Under the floor of a gait trainer, this piece anchors the rear end of the actuator that tilts the platform. It hangs from the undersides of two 30 mm slotted rails, centred 420 and 600 mm behind the frame's front, with M6 slot nuts available anywhere along them. Below it hangs a pivot foot, 36 × 80 mm, centred at y = 635 on the actuator's line (x = 0), with M6 screws at x ±12, y 603 and 667, and 6 mm dowels at (−12, 649) and (12, 621); its pin lies 46 mm below the foot's face and takes 6 kN either way along y. Ten are needed a year, for dry rooms.

The pull acts well below the rails, so it bends the bed more than it stretches it. About the bed's mid-thickness the moment is 6,000 × 53.5 = 321 N m, and it peaks at the rear rail's screws.

A flat bar of 6061-T6, 110 × 15 mm, sees about 100 MPa there with its holes taken off, against a yield of 240. It is sawn 280 mm long, from y = 405 to 685, which reaches under both rails and past the pivot foot. All the rest is drilling, tapping and reaming from one face.

The four rail screws stand at x ±46, outside the foot, so a key reaches them with the pivot fitted. The foot's M6 threads run right through: 15 mm, or 2.5 diameters. Two reamed holes take its dowels.

The model, in CadQuery:

```python
"""Drive bed."""

import cadquery as cq

SIDES = (-1, 1)
CLEARANCE = {3: 3.4, 4: 4.5, 5: 5.5, 6: 6.6, 8: 9}
BLOCK_DOWEL = (6, 16)
PITCH_Y = 360
STAND_PITCH = 120
BEARER_YS = (PITCH_Y - STAND_PITCH / 2, PITCH_Y + STAND_PITCH / 2, 600)
BLOCK_HOLES = (24, 64)
BLOCK_DOWELS = [(side * BLOCK_HOLES[0] / 2, side * 14) for side in SIDES]  # both holes are round here; in the block, which is the pivot foot, the first dowel enters a reamed hole and the second a slot
BED_T, BED_W, BED_L, BED_FRONT, BED_SCREW_X = 15, 110, 280, 405, 46
PITCH_ACTUATOR_L = 275
PITCH_PIN_Y = PITCH_Y + PITCH_ACTUATOR_L


def grid(dx, dy):
    return [(i * dx / 2, j * dy / 2) for i in SIDES for j in SIDES]


def block_holes(blocks):
    return [(x + dx, y + dy) for x, y in blocks for dx, dy in grid(*BLOCK_HOLES)]


def block_dowels(blocks, up):
    """Up is 1 for pivot blocks that stand, and -1 for those that hang."""
    return [(x + dx, y + up * dy) for x, y in blocks for dx, dy in BLOCK_DOWELS]


BED_SCREWS = [(side * BED_SCREW_X, y) for side in SIDES for y in BEARER_YS[1:]]
BED_BLOCKS = [(0, PITCH_PIN_Y)]

bed = (
    cq.Workplane("XY")
    .moveTo(0, BED_FRONT + BED_L / 2)
    .rect(BED_W, BED_L)
    .extrude(-BED_T)
    .pushPoints(BED_SCREWS)
    .hole(CLEARANCE[6])
    .pushPoints(block_holes(BED_BLOCKS))
    .hole(6)
    .pushPoints(block_dowels(BED_BLOCKS, -1))
    .hole(BLOCK_DOWEL[0])
)

result = bed
```
